At the end of each arm of a drone, two of these blocks, 34 mm apart, join a 22 mm thin-walled aluminium tube to a pair of flat plates that lie 26 mm apart, above and below it. Two M3 bolts pass upright through plates and block, 14.5 mm to each side of the tube's axis, and at the inner block a 2 mm spring pin, 4 mm long, comes down through the upper plate on the centreline to enter the tube's wall. Rotor lift loads a block with up to 385 N across the tube, and a stopped rotor twists the joint with 6.4 N m; it works outdoors under constant vibration, and 960 a year are needed.

The block has to space the plates, grip the tube and set its angle. I mill it from 6061-T6, 35.6 × 26 mm and 7 mm along the tube, and anodise it.

One 1 mm slit runs from the 22 mm bore out through one side. The bolt there draws the slit shut while it also holds the plates, so no separate pinch screw is needed. The other side stays whole and acts as the hinge. Each 3.4 mm bolt hole keeps 1.8 mm of metal to the bore and 1.6 mm to the outside.

Friction may slip under the twist, so a 2 mm hole in the top takes the pin. If the pin held alone, it would see 6.4 N m / 11 mm = 580 N. It passes through 2 mm of block and on into the tube.

Chamfers of 0.3 mm on the bore let the tube slide in without scraping.

The part in FreeCAD (millimetres):

```python
"""Arm clamp."""

import FreeCAD as App
import Part
from FreeCAD import Vector

M3_CLEAR = 3.4
SLIT = 1
LEAD_IN = 0.3
PIN_D = 2
HUB_GAP = 40
ARM_D = 22
CLAMP_T, CLAMP_H, CLAMP_R = 7, 26, 1.5
BOLT_OUT, BOLT_EDGE = 3.5, 3.3  # from the tube to a clamp's bolt, and on to its side
SIDES = (-1, 1)

thick = CLAMP_T
tube_d = ARM_D
key = PIN_D

bolt_y = tube_d / 2 + BOLT_OUT
width = 2 * (bolt_y + BOLT_EDGE)

block = Part.makeBox(thick, width, CLAMP_H, Vector(-thick / 2, -width / 2, -CLAMP_H / 2))
block = block.makeFillet(CLAMP_R, [e for e in block.Edges if e.BoundBox.XLength > thick / 2])

block = block.cut(Part.makeCylinder(tube_d / 2, 2 * thick, Vector(-thick, 0, 0), Vector(1, 0, 0)))
rims = [e for e in block.Edges if isinstance(e.Curve, Part.Circle) and e.Curve.Radius > CLAMP_R + 1]
block = block.makeChamfer(LEAD_IN, rims)

block = block.cut(Part.makeBox(2 * thick, tube_d, SLIT, Vector(-thick, 0, -SLIT / 2)))
for s in SIDES:
    block = block.cut(Part.makeCylinder(M3_CLEAR / 2, 2 * HUB_GAP, Vector(0, s * bolt_y, -HUB_GAP)))
block = block.cut(Part.makeCylinder(key / 2, HUB_GAP))

result = block.removeSplitter()
Part.show(result)
```
